This part holds 30 mL of light-curing adhesive while air at up to 6.9 bar drives a loose piston towards its outlet.

- Air adapter: its O-ring plug reaches 8 mm from the mouth face into a 22.6 mm bore. Its hooks pull 277 N on a two-eared flange at the mouth, 44.5 × 29 mm and 3.8 to 4.2 mm thick, bearing from 15 mm off the axis outwards.
- Piston: two 22.85 mm lips need equal squeeze over 74.8 mm. Its 120° nose cone starts at 20.8 mm diameter, 14.1 mm ahead of its rear edge.
- Outlet: male Luer, 3.925 to 3.990 mm at the tip, 6% taper, 7.5 mm or longer, at least 2.1 mm proud of a lock collar. Thread root 8.0 mm; its ribs are specified separately.
- At most 135 mm long and 13.5 g.
- Stops light below 470 nm; level visible; no silicone; little adhesive wasted.
- 2,000,000 a year.

Equal squeeze rules out draft in the bore, so it is parallel at 22.6 mm and the mould must draw a long polished core pin. Amber polypropylene, injection moulded without release agent, should stop the light and still show the level.

The tube's wall is 1.25 mm at its thinnest: 0.69 × 22.6 / (2 × 1.25) = 6.2 MPa. The ears bend this wall too, so the flange stays solid at 3.8 mm. Its 1.2 mm fillet ends 13.85 mm from the axis, clear of the hooks. Low ribs at 15.6 and 19 mm give grip.

The end is a 120° cone, 1.8 mm thick, that matches the piston's nose and leaves little adhesive behind. It lies deep enough for the full piston to stand 13.3 mm inside the mouth, clear of the plug. A 3 mm lead-in opens the mouth to 25 mm.

The nozzle is 3.98 mm at its tip and 2.4 mm proud. The collar is 10.5 mm across, leaving about 1.25 mm around the thread root.

CAD program (FreeCAD, mm):

```python
"""Barrel."""

import FreeCAD as App
import Part
from FreeCAD import Vector
from math import cos, radians, sin, tan

LENGTH = 118.4
TUBE_D, SHOULDER_D = 25.3, 25.1
SHOULDER_Z = 103
CONE = 30  # slope of the shoulder and the piston's nose
ROOT_R, SHOULDER_R, NECK_R = 1.2, 3, 0.8
BORE_D = 22.6  # parallel, so that the lips seal all the way
LEAD_IN, LEAD_IN_L = 1.2, 3  # catches a piston that starts aside, and eases the adapter's O-ring in
SHOULDER_WALL, SEAT_R = 1.8, 0.8  # the seat has the nose's cone, and its radius begins past the bottomed front lip
DRAFT = 1
FLANGE_L, FLANGE_W, FLANGE_T = 44.5, 29, 3.8
EAR_R = 11.5
FLANK = 31  # from the flat
EDGE_R = 0.5
RIBS = [(15.6, 11), (19, 8)]  # distance from the axis, length
RIB_W, RIB_H, RIB_DRAFT = 0.8, 0.25, 30
LUER_D, LUER_TAPER, LUER_L = 3.98, 0.06, 9.5
LUER_PROUD = 2.4
COLLAR_D, RIM_R, TIP_R = 10.5, 0.3, 0.2
THREAD_D = 8
OUTLET_D, FLOOR_R = 2.7, 0.5
SLOPE, LEAN = tan(radians(CONE)), tan(radians(DRAFT))
COLLAR_END = LENGTH - LUER_PROUD
COLLAR_FLOOR = LENGTH - LUER_L
SEAT_Z = SHOULDER_Z + (SHOULDER_D - BORE_D) / 2 * SLOPE - SHOULDER_WALL / cos(radians(CONE))
THROAT_R = OUTLET_D / 2 + LUER_L * LEAN
THROAT_Z = SEAT_Z + (BORE_D / 2 - THROAT_R) * SLOPE


def round_corners(points, *corners):
    """Makes a half section and rounds corners of it, each given as (point, radius)."""
    radii = dict(corners)
    vectors = [Vector(x, 0, z) for x, z in points]
    edges = []
    last = vectors[0]
    for i in range(1, len(points)):
        corner = vectors[i]
        if points[i] in radii:
            radius = radii[points[i]]
            before = (vectors[i - 1] - corner).normalize()
            after = (vectors[(i + 1) % len(points)] - corner).normalize()
            half = before.getAngle(after) / 2
            start = corner + before * (radius / tan(half))
            end = corner + after * (radius / tan(half))
            middle = corner + (before + after).normalize() * (radius / sin(half) - radius)
            edges.append(Part.LineSegment(last, start).toShape())
            edges.append(Part.Arc(start, middle, end).toShape())
            last = end
        else:
            edges.append(Part.LineSegment(last, corner).toShape())
            last = corner
    edges.append(Part.LineSegment(last, vectors[0]).toShape())
    return Part.Face(Part.Wire(edges))


def flange_outline(z):
    """Outline of the flange at height z, drawn in by the draft."""
    ear_x = FLANGE_L / 2 - EAR_R
    ear_r = EAR_R - z * LEAN
    flat_y = FLANGE_W / 2 - z * LEAN
    x, y = ear_x + ear_r * sin(radians(FLANK)), ear_r * cos(radians(FLANK))
    flat_x = x - (flat_y - y) / tan(radians(FLANK))
    a, b, c, d = Vector(x, y, z), Vector(flat_x, flat_y, z), Vector(-flat_x, flat_y, z), Vector(-x, y, z)
    e, f, g, h = Vector(-x, -y, z), Vector(-flat_x, -flat_y, z), Vector(flat_x, -flat_y, z), Vector(x, -y, z)
    return Part.Wire([
        Part.Arc(h, Vector(ear_x + ear_r, 0, z), a).toShape(),
        Part.LineSegment(a, b).toShape(),
        Part.LineSegment(b, c).toShape(),
        Part.LineSegment(c, d).toShape(),
        Part.Arc(d, Vector(-ear_x - ear_r, 0, z), e).toShape(),
        Part.LineSegment(e, f).toShape(),
        Part.LineSegment(f, g).toShape(),
        Part.LineSegment(g, h).toShape(),
    ])


def rib_outline(x, length, height):
    """Outline of a grip rib at a height above the flange, drawn in by its draft."""
    r = RIB_W / 2 - height * tan(radians(RIB_DRAFT))
    y = (length - RIB_W) / 2
    z = FLANGE_T + height
    a, b, c, d = Vector(x + r, y, z), Vector(x - r, y, z), Vector(x - r, -y, z), Vector(x + r, -y, z)
    return Part.Wire([
        Part.Arc(a, Vector(x, y + r, z), b).toShape(),
        Part.LineSegment(b, c).toShape(),
        Part.Arc(c, Vector(x, -y - r, z), d).toShape(),
        Part.LineSegment(d, a).toShape(),
    ])


neck_r = COLLAR_D / 2 + LUER_L * LEAN
root = (TUBE_D / 2, FLANGE_T)
shoulder = (SHOULDER_D / 2, SHOULDER_Z)
neck = (neck_r, SHOULDER_Z + (SHOULDER_D / 2 - neck_r) * SLOPE)
rim, tip = (COLLAR_D / 2, COLLAR_END), (LUER_D / 2, LENGTH)
nozzle_root = ((LUER_D + LUER_TAPER * LUER_L) / 2, COLLAR_FLOOR)
collar_root = (THREAD_D / 2, COLLAR_FLOOR - (THREAD_D / 2 - nozzle_root[0]) * SLOPE)  # the floor follows the seat
seat = (BORE_D / 2, SEAT_Z)

# Flange: two round ears, straight flanks and two flats
flange = Part.makeLoft([flange_outline(0), flange_outline(FLANGE_T)], True, True)
flange = flange.makeFillet(EDGE_R, [e for e in flange.Edges if e.CenterOfMass.z > FLANGE_T - 0.01])

# Two grip ribs on each ear
ribs = []
for x, length in RIBS:
    for rib_x in (x, -x):
        ribs.append(Part.makeLoft([rib_outline(rib_x, length, 0), rib_outline(rib_x, length, RIB_H)], True, True))

# Tube, shoulder, collar and nozzle
outside = round_corners(
    [(0, FLANGE_T), root, shoulder, neck, rim,
     (THREAD_D / 2, COLLAR_END), collar_root, nozzle_root, tip, (0, LENGTH)],
    (shoulder, SHOULDER_R), (neck, NECK_R), (rim, RIM_R),
    (collar_root, FLOOR_R), (nozzle_root, FLOOR_R), (tip, TIP_R))
tube = outside.revolve(Vector(0, 0, 0), Vector(0, 0, 1), 360)
barrel = flange.multiFuse(ribs + [tube]).removeSplitter()
root_edges = [e for e in barrel.Edges
              if isinstance(e.Curve, Part.Circle)
              and abs(e.Curve.Radius - root[0]) < 0.001
              and abs(e.Curve.Center.z - root[1]) < 0.001]
barrel = barrel.makeFillet(ROOT_R, root_edges)

# Lead-in, bore, conical seat and outlet
inside = round_corners(
    [(0, 0), (BORE_D / 2 + LEAD_IN, 0), (BORE_D / 2, LEAD_IN_L), seat,
     (THROAT_R, THROAT_Z), (OUTLET_D / 2, LENGTH), (0, LENGTH)],
    (seat, SEAT_R))
barrel = barrel.cut(inside.revolve(Vector(0, 0, 0), Vector(0, 0, 1), 360))

result = barrel
Part.show(result)
```
